Eight M3 countersunk screws hold a quadcopter's arms, and their heads lie under a 2.5 mm laminate plate with 3.2 mm holes. The heads are 6.72 mm across with a 90° cone, and each screw pulls with about 1 kN. This part goes between head and plate and spreads that pull, since a countersink in the plate would leave too little laminate. The screws stand in pairs 8.5 mm apart, and the floor is 3 mm below the plate when the craft has landed. It lands on grass and concrete. With eight on each craft, 1,600 are needed a year.

The part must turn a cone's pull into flat pressure within 3 mm of height. It is turned from 7075 bar in one chucking, countersunk and parted off, then anodised black.

The diameter is set by the pairs: 8.3 mm leaves 0.2 between neighbours 8.5 apart. With a 3.2 mm bore that gives 46 mm² on the laminate, so 1 kN makes 22 MPa.

It is 2.6 mm thick, which keeps it 0.4 mm off the floor. The countersink takes 1.76 mm of that and lets the head lie flush; the other 0.84 is straight bore. The outside is cylindrical for 0.6 mm next to the plate, then tapers to 7.4 mm at the head's end. That leaves a 0.34 mm rim round the head and no square edge to catch on the ground.

The model, in build123d:

```python
"""Cone washer, drawn upside down: z = 0 lies against the plate, and the head's end points to +z, toward the floor."""

from build123d import *

M3_CLEAR = 3.2
CONE_D, CONE_TOP_D, CONE_T, CONE_LAND, CONE_SINK = 8.3, 7.4, 2.6, 0.6, 6.72  # for ISO 10642 M3 heads


def section(points):
    """Half a section (r, z), to be revolved about z."""
    return Face(Wire.make_polygon([(r, 0, z) for r, z in points]))


with BuildPart() as part:
    revolve(section([(M3_CLEAR / 2, 0), (CONE_D / 2, 0), (CONE_D / 2, CONE_LAND), (CONE_TOP_D / 2, CONE_T), (CONE_SINK / 2, CONE_T),
                     (M3_CLEAR / 2, CONE_T - (CONE_SINK - M3_CLEAR) / 2)]), Axis.Z)

result = part.part
```
